- Carries a pellet hopper over a feed throat and slides it by hand to a drain.
- Datum: the throat's middle, on the flat bed. The throat's opening is 45 mm wide and 50 mm long. The drain, a 52 mm hole, is 365 mm forward.
- With the outlet 200 mm forward, the hopper and the throat must both be shut.
- Guides: 130 mm apart, with lips 15.2 mm above the bed that reach 12 mm inward.
- Buffers: faces 425 mm forward and 240 mm back. They must stop the outlet exactly over drain and throat.
- Hopper pipe: 90 mm outside, 74 mm inside, welded on over the outlet.
- Load: about 60 kg, of which 18 kg hangs 412 mm to one side.
- A clamping lever with an M12 stud 22 mm long and a 24 mm hub locks it.
- Dry plastic pellets; 120 a year.

The plate is a valve and a carriage together. I cut it from 15 mm stainless 304 plate, which doesn't rust into the pellets and welds to the hopper's pipe.

It is 300 mm long: 60 mm ahead of the outlet and 240 mm behind. Both buffers then stop it in the right place. In the shut position the tail still reaches 40 mm past the throat's middle and covers its opening. The outlet is 56 mm wide, slightly more than the drain.

The side load shifts the hopper's weight by 18 × 412 / 60 = 124 mm, beyond the plate's 65 mm half width. The guides' lips must therefore hold it down. The plate is 129.7 mm wide, so it has 0.15 mm at each side and 0.2 mm under the lips.

The lever's M12 thread goes right through. Its stud presses on the bed and lifts the plate against the lips. It sits 38 mm off the middle, which keeps the hub 3 mm clear of a lip.

CAD program (FreeCAD, mm):

```python
"""Slide plate."""

import FreeCAD as App
import Part
from FreeCAD import Vector

SLIDE_HALF = 65
SLIDE_T = 15
SLIDE_Y0 = -60
SLIDE_Y1 = 240
SLIDE_LOCK = (38, 190)  # a clamping lever that bears on the bed and lifts the plate against its gibs

half = SLIDE_HALF - 0.15
plate = Part.makeBox(2 * half, SLIDE_Y1 - SLIDE_Y0, SLIDE_T, Vector(-half, SLIDE_Y0, 0))
plate = plate.cut(Part.makeCylinder(56 / 2, SLIDE_T))
plate = plate.cut(Part.makeCylinder(12 / 2, SLIDE_T, Vector(*SLIDE_LOCK, 0)))

result = plate
Part.show(result)
```
